In a robot's swivel, cables rise through the middle of turning, greased gears. A fixed tube has to keep the two apart.

Heights are in mm above the machined face under the base's deck, to which the tube is fixed from below.

- Base: 61 H7 bore up to 26; four M6 threads on an 80 circle, at 45°; an O-ring lies in a step round the bore and needs a flat face against it. The face lies in a recess 98 across.
- Gears with a 63 bore turn round the tube from 38 to 152.
- A lip seal for a 60 shaft turns with the turret, its lip at about 155. The tube enters it from below, against the lip.
- A turning cable guide begins at 163.
- Clear way for cables: at least 48, with no sharp edge where they enter.
- Motion: ±180° at up to 170°/s.
- Yearly need: 400.

The seal fixes the outside at 60 mm, which clears the turning gears by 1.5 mm all round. A 3 mm wall leaves a 54 mm bore for the cables.

The tube is turned from C45 hollow bar. The lip slides at only 0.03 m × 2.97 rad/s = 0.09 m/s, so I leave the steel unhardened. A turned surface would wear the lip, though, and its spiral can let grease through. From 150 to 158 mm the tube is therefore plunge-ground to Ra 0.2 to 0.8 µm; the rest stays turned, and all of it is oiled.

Its lowest 24 mm are 60.96 mm across and centre it in the base. The rest is thinner and passes that bore freely. The top tapers from 60 to 57 mm over the last 3 mm, so it opens the lip instead of folding it. It ends at 161 mm, 2 mm below the guide.

A flange of 94 × 6 mm squeezes the O-ring and takes four M6 screws. The bore's lower mouth is rounded 6 mm for the cables.

CAD program (FreeCAD, mm):

```python
"""Cable tube. Keeps the harness off the swivel's gearing.

z = 0 is the machined face under the base's deck, and z points down: the flange ends at 6, the tube's top is at -161.
"""

import math
import FreeCAD as App
import Part
from FreeCAD import Vector


def polar(radius, angle):
    return radius * math.cos(math.radians(angle)), radius * math.sin(math.radians(angle))


def circle_of(pcd, count, start=0):
    return tuple(polar(pcd / 2, start + 360 * k / count) for k in range(count))


LEAD_IN = 0.5
SLIP = 0.04
CLEAR = {3: 3.4, 4: 4.5, 5: 5.5, 6: 6.6, 8: 9, 10: 11, 12: 13.5, 14: 15.5}
BASE_CEILING = 112
CABLE_TUBE, TUBE_BORE, TUBE_FLANGE, TUBE_TOP = 60, 54, 94, 275
TUBE_TIP, TUBE_CONE = 57, 3  # leads the tube into its seal, against the lip
SCREW_SIZE, GRIP = 6, 6
BORE_RADIUS = 6

length = TUBE_TOP - (BASE_CEILING + 2)
bore, flange = TUBE_BORE / 2, TUBE_FLANGE / 2
fitted = (CABLE_TUBE + 1 - SLIP) / 2

# (radius, z), from the bore round the outside to the flange's face
profile = [
    (bore, GRIP - BORE_RADIUS),
    (bore, LEAD_IN - length),
    (bore + LEAD_IN, -length),
    (TUBE_TIP / 2, -length),
    (CABLE_TUBE / 2, TUBE_CONE - length),
    (CABLE_TUBE / 2, -24),
    (fitted, -24),
    (fitted, 0),
    (flange - LEAD_IN, 0),
    (flange, LEAD_IN),
    (flange, GRIP - LEAD_IN),
    (flange - LEAD_IN, GRIP),
    (bore + BORE_RADIUS, GRIP),
]
points = [Vector(r, 0, z) for r, z in profile]
u, v = polar(BORE_RADIUS, 135)
middle = Vector(bore + BORE_RADIUS + u, 0, GRIP - BORE_RADIUS + v)
rounding = Part.Arc(points[-1], middle, points[0]).toShape()
wire = Part.Wire(Part.makePolygon(points).Edges + [rounding])
tube = Part.Face(wire).revolve(Vector(0, 0, 0), Vector(0, 0, 1), 360)

# Clearance holes through the flange
holes = [
    Part.makeCylinder(CLEAR[SCREW_SIZE] / 2, GRIP + 2, Vector(x, y, -1))
    for x, y in circle_of(80, 4, 45)
]

result = tube.cut(holes)
Part.show(result)
```
